A wafer of 150 mm with a 57.5 mm flat is heated from behind in vacuum, through argon at 8 Torr, and this part is the wall between it and the air side. From its seat, a flat ledge of 204 to 255 mm diameter with twelve M5 screws on 226 mm, the wafer's back is 58 mm ahead, and clear over 148 mm for the last 5 mm; a heated cover with a 129.8 mm spigot is brazed in behind, a cooled ring is held to the seat side by eight M4 screws on 190 mm, and 6.35 mm tubes for gas and gauge arrive on the axis and 14.3 mm from it at 72°. The face runs at up to 350 °C while the seal on the ledge must stay below 200 °C; 60 a year.

The hot face and the cool seal are only 58 mm apart, so what joins them must be long, thin and a poor conductor. I turn the whole in one piece from 316L, so skirt, disc and foot need no weld between them.

A 158 mm skirt, 0.8 mm thick, runs some 46 mm from the disc, through a 12 mm moat in the foot, to a 1.5 mm web. With 250 K across it about 45 W passes. It also bends as the disc's radius grows, by 0.44 mm at 350 °C, so its hot root thickens to 2 mm.

The disc is 10 mm thick. Air pressure behind would bow it by about 0.02 mm, and the brazed cover stiffens it further. The 146 mm face still clears the 148 mm opening when hot.

Gas grooves, 3 mm wide and 1.5 deep, run by three spokes to a ring that ends 4.8 mm inside the wafer's flat; one spoke meets the gauge's hole. The foot's groove takes a 210 x 3 O-ring, inside the M5 screws.

The part in build123d (millimetres):

```python
"""Backplane. Gas grooves in the wafer's face, and a long thin skirt that takes up the disc's growth and keeps its heat from the foot."""

from math import cos, radians, sin
from build123d import *

EDGE = 0.5
M5_CLEAR = 5.5
VAC_CORD, VAC_W, VAC_DEPTH = 3, 4, 2.3  # O-rings to vacuum
VAC_SLACK = 2 * (VAC_W - VAC_CORD)  # the air is inside these rings, so they lie on their groove's outer wall
FACE_D, FACE_H, DISC_T, BACKPLANE_H = 146, 7, 10, 58  # for a 150 mm wafer
SKIRT_D, SKIRT_T, ROOT_T, TAPER_L, SKIRT_FILLET = 158, 0.8, 2, 20, 2  # the wall thickens toward its hot root
MOAT_W, WEB_T = 12, 1.5  # the skirt runs on through the foot, to a web that flexes with it
FOOT_D, FOOT_T, FOOT_CIRCLE, FOOT_SCREWS, FOOT_SEAL_D = 238, 11, 226, 12, 210
GAS_RING_D, GAS_W, GAS_DEPTH, GAS_HOLE, SOCKET_DEPTH = 126, 3, 1.5, 4.5, 6  # the ring lies well inside the SEMI M1 wafer's 57.5 flat
COVER_SEAT_D = 130
COVER_SEAT_DEPTH = 1
RING_CIRCLE = 190
RING_SCREWS = 8
RING_TAP = 7.2
DISC_Z = BACKPLANE_H - DISC_T  # the disc's back, in the backplane
SEAT_Z, MOAT_D = DISC_Z + COVER_SEAT_DEPTH, SKIRT_D + 2 * MOAT_W
SMALL_SOCKET = 6.4
BUNDLE_R = 14.3
GAUGE_ANGLE = 72


def polar(r, angle):
    return r * cos(radians(angle)), r * sin(radians(angle))


def circle_of(d, count, start=0):
    return [polar(d / 2, start + 360 * k / count) for k in range(count)]


GAUGE_AT = polar(BUNDLE_R, GAUGE_ANGLE)


def section(*steps):
    """Half section of a round piece, from its corners (diameter, z)."""
    return Face(Wire.make_polygon([(d / 2, 0, z) for d, z in steps]))


def band(inner, outer, z, height):
    return section((inner, z), (outer, z), (outer, z + height), (inner, z + height))


def vacuum_groove(ring_bore):
    return band(ring_bore - VAC_SLACK, ring_bore + 2 * VAC_CORD, 0, VAC_DEPTH)


def rims(piece, *corners):
    """The round edges at these (diameter, z)."""
    return [e for e in piece.edges().filter_by(GeomType.CIRCLE) if any((e.arc_center - Vector(0, 0, z)).length + abs(2 * e.radius - d) < 0.001 for d, z in corners)]


def holes(places, d, z, depth):
    """Holes from z, upward for a positive depth."""
    with Locations(*[(x, y, z + depth / 2) for x, y in places]):
        Cylinder(d / 2, abs(depth), mode=Mode.SUBTRACT)


step, bore, root = BACKPLANE_H - FACE_H, SKIRT_D - 2 * SKIRT_T, SKIRT_D - 2 * ROOT_T
with BuildPart() as plane:
    revolve(section((bore, 0), (FOOT_D, 0), (FOOT_D, FOOT_T), (MOAT_D, FOOT_T), (MOAT_D, WEB_T), (SKIRT_D, WEB_T), (SKIRT_D, step), (FACE_D, step), (FACE_D, BACKPLANE_H),
                    (0, BACKPLANE_H), (0, SEAT_Z), (COVER_SEAT_D, SEAT_Z), (COVER_SEAT_D, DISC_Z), (root, DISC_Z), (bore, DISC_Z - TAPER_L)))
    fillet(rims(plane, (MOAT_D, WEB_T), (SKIRT_D, WEB_T), (FACE_D, step), (root, DISC_Z)), SKIRT_FILLET)
    chamfer(rims(plane, (bore, 0), (FOOT_D, 0), (FOOT_D, FOOT_T), (SKIRT_D, step), (FACE_D, BACKPLANE_H)), EDGE)
    revolve(vacuum_groove(FOOT_SEAL_D), mode=Mode.SUBTRACT)
    with BuildSketch(Plane.XY.offset(BACKPLANE_H)):
        Circle((GAS_RING_D + GAS_W) / 2)
        Circle((GAS_RING_D - GAS_W) / 2, mode=Mode.SUBTRACT)
        with PolarLocations(GAS_RING_D / 4, 3, GAUGE_ANGLE):
            Rectangle(GAS_RING_D / 2, GAS_W)
    extrude(amount=-GAS_DEPTH, mode=Mode.SUBTRACT)
    holes([(0, 0), GAUGE_AT], GAS_HOLE, SEAT_Z, DISC_T)
    holes([(0, 0), GAUGE_AT], SMALL_SOCKET, SEAT_Z, SOCKET_DEPTH)
    holes(circle_of(RING_CIRCLE, RING_SCREWS), 4, 0, RING_TAP)
    holes(circle_of(FOOT_CIRCLE, FOOT_SCREWS), M5_CLEAR, 0, FOOT_T)

result = plane.part
```
